- Large chain sprocket that turns a robot's arm; one sits on the outside of each of the arm's two beams.
- Chain: ANSI 35, pitch 9.525, rollers 5.08, 4.8 between inner plates.
- It is driven by a 12-tooth sprocket 98.7 mm away, at 3.5:1.
- It lies flat on a pad 76 long and 50 high, which is centred on the pivot and has M5 holes at 27 along and 14 up, to each side.
- The arm's pivot shaft is 22 mm hex. Beam and pad clear it with 26 mm holes, so this part must centre the beam on the shaft and turn the shaft with it.
- Peak: 1.9 kN of chain pull, 122 N m, both ways.
- Four a year.

This piece has three jobs: chain wheel, link to the beam, and the only seat of the beam on its shaft. All three lie in one plane, so a flat plate does them.

Forty-two teeth give the 3.5:1. The outside diameter is about 132 mm, which clears the small sprocket at 98.7 mm. The thickness is 4 mm, so the chain's 4.8 mm gap runs over it freely.

The hex is broached to 22.06 mm, close enough to centre the beam and still slide over the shaft. Four M5 bolts lie 30.4 mm from the centre and share 122 N m, about 1 kN each. On 5 x 4 mm of plate that is 50 MPa.

I take 7075-T6 for the teeth and for the edges of the hex, which see every reversal. The teeth are milled from plate, and the face is left solid, without lightening holes.

CAD program (build123d, mm):

```python
"""Arm sprocket."""

import math
from build123d import *

HEX = 12.7
HEX_BORE = 12.76
PIVOT_HEX = 22
HEX_PLAY = HEX_BORE - HEX
PIVOT_BORE = PIVOT_HEX + HEX_PLAY
M5_HOLE = 5.5
PRESS = 0.015  # a bearing's seat is so much under the bearing; this piece has no such seat
HEX_BEARING = dict(outside=28.575, flange=31.1, bore=None, depth=6.5)  # FR8 flanged bearing with a hex bore
LARGE_BEARING = dict(outside=26, flange=28, bore=10, depth=6.5)  # F6000
SMALL_BEARING = dict(outside=22, flange=25, bore=10, depth=4.5)  # F6900
PIVOT_BEARING = dict(outside=30, flange=32.5, bore=17, depth=5.5)  # F6903
SEAT, LARGE_SEAT, SMALL_SEAT, PIVOT_SEAT = (b["outside"] - PRESS for b in (HEX_BEARING, LARGE_BEARING, SMALL_BEARING, PIVOT_BEARING))
LEAD_IN = 0.4  # chamfer at the mouth of a bearing's seat
CHAIN_35 = dict(pitch=9.525, roller=5.08, inside=4.8, wide=11.6, high=8.8)  # ANSI 35
RAIL_PILOT = 28.6  # takes the end of an FR8 bearing
SEATS = (SEAT, LARGE_SEAT, SMALL_SEAT, PIVOT_SEAT, RAIL_PILOT)
ARM_SPROCKETS = (12, 42)
SPROCKET_THICK = 4
SPROCKET_BOLTS = [(x, z) for x in (-27, 27) for z in (-14, 14)]


def polar(r, angle, centre=(0, 0)):
    return (centre[0] + r * math.cos(math.radians(angle)), centre[1] + r * math.sin(math.radians(angle)))


def heading(a, b):
    return math.degrees(math.atan2(b[1] - a[1], b[0] - a[0]))


def sized(points, d):
    return [(*p, d) for p in points]


def pitch_radius(chain, teeth):
    return chain["pitch"] / 2 / math.sin(math.pi / teeth)


def wrap(circles):
    """The face inside a string drawn anticlockwise round circles (x, y, r); it passes inside those of negative radius."""
    leaving = [
        heading(a, b) - 90 + math.degrees(math.asin((a[2] - b[2]) / math.dist(a[:2], b[:2]))) for a, b in zip(circles, circles[1:] + circles[:1])
    ]
    edges = []
    for k, (x, y, r) in enumerate(circles):
        start, end, after = leaving[k - 1], leaving[k], circles[(k + 1) % len(circles)]
        sweep = (end - start) % 360 if r > 0 else -((start - end) % 360)
        edges.append(Edge.make_three_point_arc(*(polar(r, start + sweep * f, (x, y)) for f in (0, 0.5, 1))))
        edges.append(Edge.make_line(polar(r, end, (x, y)), polar(after[2], end, after)))
    return Face(Wire(edges))


def sprocket_outline(chain, teeth, phase=0):
    """Roller seats with straight flanks and round tips, one seat at the angle phase."""
    pitch, seat, step = pitch_radius(chain, teeth), chain["roller"] / 2 + 0.12, 360 / teeth
    tip = 0.13 * chain["pitch"]
    return wrap(
        [
            c
            for k in range(teeth)
            for c in ((*polar(pitch, phase + k * step), -seat), (*polar(pitch + 0.1 * chain["pitch"], phase + (k + 0.5) * step), tip))
        ]
    )


def hexagon(across):
    return Face(Wire.make_polygon([polar(across / math.sqrt(3), 60 * k) for k in range(6)]))


def lathed(points):
    """A solid of revolution about z from its corners (r, z)."""
    return Solid.revolve(Face(Wire.make_polygon([(r, 0, z) for r, z in points])), 360, Axis.Z)


def lead_ins(d, z0, z1, at=(0, 0)):
    """The chamfers at both mouths of a seat."""
    r = d / 2
    return [
        lathed([(0, z), (r + LEAD_IN, z), (r - LEAD_IN, z + 2 * way * LEAD_IN), (0, z + 2 * way * LEAD_IN)]).moved(Pos(*at))
        for z, way in ((z0, 1), (z1, -1))
    ]


outline = sprocket_outline(CHAIN_35, ARM_SPROCKETS[1])
thick = SPROCKET_THICK
holes = sized(SPROCKET_BOLTS, M5_HOLE)
windows = [hexagon(PIVOT_BORE)]

with BuildPart() as piece:
    with BuildSketch():
        add(outline)
        if windows:
            add(list(windows), mode=Mode.SUBTRACT)
        for d in sorted({h[2] for h in holes}):
            with Locations([h[:2] for h in holes if h[2] == d]):
                Circle(d / 2, mode=Mode.SUBTRACT)
    extrude(amount=thick)
    for x, y, d in holes:
        if d in SEATS:
            add(lead_ins(d, 0, thick, (x, y)), mode=Mode.SUBTRACT)

result = piece.part
```
